- Holds one nose pad of an eyeglass frame on the end of its arm, and lets it rock.
- Datum: the middle of the pad screw's axis. The screw runs across; the pad faces the nose.
- Pad's post: 1.3 mm wide along the screw, with a round end 2.1 mm across on the axis and a neck 1.8 mm high toward the nose.
- The pad must rock at least 10° each way, then be stopped.
- Screw: M1 × 0.25, 3.4 mm long under the head.
- Arm: 0.9 mm round wire from above. Its end is 1.65 mm above the axis and 0.3 mm away from the nose.
- Carries 0.22 N in wear.
- Close to skin and sweat.
- 40,000 a year, half for each side of the nose.

Both sides of the frame use the same box, so it is symmetrical along the screw and tapped M1 through both walls. The screw can then enter from either end. Each wall is 1 mm thick and gives four threads. Over the 3.5 mm width, a 3.4 mm screw stays inside.

The pocket is 1.5 mm wide and 2.3 mm high, which leaves the post 0.1 mm on each side. Its mouth is 1 mm in front of the axis. There a 1.8 mm neck tilted by 12.5° reaches 0.9/cos 12.5° + tan 12.5° = 1.14 mm, against the pocket's 1.15 mm, and that is the stop.

The arm is brazed 1.25 mm deep in a 1 mm socket, in a collar that rises above the box. At its top the collar's wall is only 0.35 mm. Metal injection moulding in stainless 316 suits so small a shape; socket and thread are cut afterwards. The rear corners are rounded by 1.2 mm.

CAD program (CadQuery, mm):

```python
"""Pad box."""

import cadquery as cq

PAD_SCREW_D = 1
SCREW_PLAY = 0.1
BOX_H = 3.2
BOX_MOUTH = 1
BOX_BACK = 2
BOX_R = 1.2
BOX_ARM = 0.3
COLLAR_D, COLLAR_TOP_D, COLLAR_H = 2, 1.7, 1.3  # the arm is brazed into it
ARM_SOCKET_D, ARM_SOCKET = 1, 1.25
BOX_WALL, BOX_POCKET, BOX_L = 0.45, 1.5, 3.5
ARM_SEAT = (0, BOX_ARM, BOX_H / 2 + COLLAR_H - ARM_SOCKET)


def pad_box_moulding():
    box = (
        cq.Workplane("XY", origin=(0, -BOX_MOUTH, 0))
        .box(BOX_L, BOX_MOUTH + BOX_BACK, BOX_H, centered=(True, False, True))
        .edges("|X and >Y")
        .fillet(BOX_R)
    )
    collar = cq.Solid.makeCone(
        COLLAR_D / 2,
        COLLAR_TOP_D / 2,
        COLLAR_H + BOX_WALL / 2,
        pnt=cq.Vector(0, BOX_ARM, (BOX_H - BOX_WALL) / 2),
    )
    pocket_h = BOX_H - 2 * BOX_WALL
    pocket = (
        cq.Workplane("YZ", origin=(0, -BOX_MOUTH, 0))
        .slot2D(2 * (BOX_MOUTH + SCREW_PLAY) + pocket_h, pocket_h)
        .extrude(BOX_POCKET / 2, both=True)
    )
    return box.union(cq.Workplane(obj=collar)).cut(pocket)


moulding = pad_box_moulding()
# tapped through both walls in one pass, so that one box serves both sides
screw_hole = cq.Workplane("YZ").circle(PAD_SCREW_D / 2).extrude(BOX_L, both=True)
arm_socket = cq.Workplane("XY", origin=ARM_SEAT).circle(ARM_SOCKET_D / 2).extrude(ARM_SOCKET)

result = moulding.cut(screw_hole).cut(arm_socket)
```
